This part carries a 150 mm drive wheel and takes its torque from a gearbox, so that the gearbox never feels the wheel's load.

Take all stations outward from the gearbox's mounting face. Its pilot ends at 3. Its output shaft is 14 mm with a 5 mm key to DIN 6885, 22 long at 8 to 30, and reaches 33. Two 6005 bearings (25 x 47 x 12) sit at 13 to 25 and 35 to 47 in a fixed housing that ends at 50 and narrows to a 41 mm bore outside the second bearing. A self-locking shaft nut M25 x 1.5, 7 wide, goes inside the first bearing. The wheel's 8 mm web seats at 60, with a 28 mm centre bore and four 6.6 mm holes on a 44 mm circle.

Wheel load is 510 N at station 48, with 255 N sideways at the tread; allow 2.5 times for shock. Peak torque is 36 N m. Quantity: 800 a year.

The shaft has to pass inside a 25 mm bearing seat, so the walls are thin and I choose 42CrMo4, turned from bar and blackened.

The seat runs from 4 to 47 and ends at a 31 mm shoulder, which passes the housing's 41 mm bore. Its first 10 mm, drawn plain, are threaded M25 x 1.5 for the shaft nut. A flange of 60 by 8 stands 2 mm clear of the housing and takes four M6 threads. A spigot of 27.96, 6 long, centres the wheel.

The bore is 14.02 up to 34, then opens to 20. That relief is wider than the keyway, whose bottom lies 9.3 from the axis, so a broach can run right through. It leaves a 2.5 mm wall under the outer bearing, the section to check. The side force gives 255 × 75 = 19 N m and the offset wheel load 4; times 2.5 that is 57 N m, or 63 MPa in a 25/20 tube, and the peak torque adds 20 MPa of shear. The key sees 36 N m / 7 mm = 5.1 kN on 22 × 2 mm, or 117 MPa.

The model, in FreeCAD:

```python
"""Spindle."""

import FreeCAD as App
import Part
from FreeCAD import Vector
from math import cos, radians, sin


def on_circle(d, count, start=45):
    return [(d / 2 * cos(radians(start + 360 * k / count)), d / 2 * sin(radians(start + 360 * k / count))) for k in range(count)]


PILOT_L = 3
HUB_BEARING = (25, 47, 12)  # 6005
SPACER_L = 10
BEARING_AT = (PILOT_L + SPACER_L, PILOT_L + 2 * SPACER_L + HUB_BEARING[2])
SEAT_END = BEARING_AT[1] + HUB_BEARING[2]
SPINDLE_AT, FLANGE_AT, WEB_AT, SPINDLE_FLANGE_D, SPIGOT_D, SPIGOT_L = 4, 52, 60, 60, 28, 6
SHAFT_D, SHAFT_KEY, SHAFT_KEYWAY, SHAFT_END = 14, 5, 9.3, 34  # keyway to DIN 6885
WHEEL_BOLTS = on_circle(44, 4)


def half_section(*corners):
    """(radius, height) corners of a round piece."""
    points = [Vector(r, 0, z) for r, z in corners]
    return Part.Face(Part.makePolygon(points + points[:1]))


seat, bore, end = HUB_BEARING[0] / 2, SHAFT_D / 2 + 0.01, WEB_AT + SPIGOT_L
spigot, flange = SPIGOT_D / 2 - 0.02, SPINDLE_FLANGE_D / 2
spindle = half_section(
    (bore + 0.5, SPINDLE_AT), (seat - 1, SPINDLE_AT), (seat, SPINDLE_AT + 1), (seat, SEAT_END),
    (15.5, SEAT_END), (15.5, FLANGE_AT), (flange - 0.5, FLANGE_AT), (flange, FLANGE_AT + 0.5),
    (flange, WEB_AT - 0.5), (flange - 0.5, WEB_AT), (spigot, WEB_AT), (spigot, end - 0.5),
    (spigot - 0.5, end), (10, end), (10, SHAFT_END), (bore, SHAFT_END), (bore, SPINDLE_AT + 0.5),
).revolve(Vector(0, 0, 0), Vector(0, 0, 1), 360)
keyway = Part.makeBox(SHAFT_KEYWAY, SHAFT_KEY, SHAFT_END, Vector(0, -SHAFT_KEY / 2, 0))
spindle = spindle.cut(keyway)
for x, y in WHEEL_BOLTS:
    spindle = spindle.cut(Part.makeCylinder(6 / 2, end, Vector(x, y, 0)))

result = spindle.removeSplitter()
Part.show(result)
```
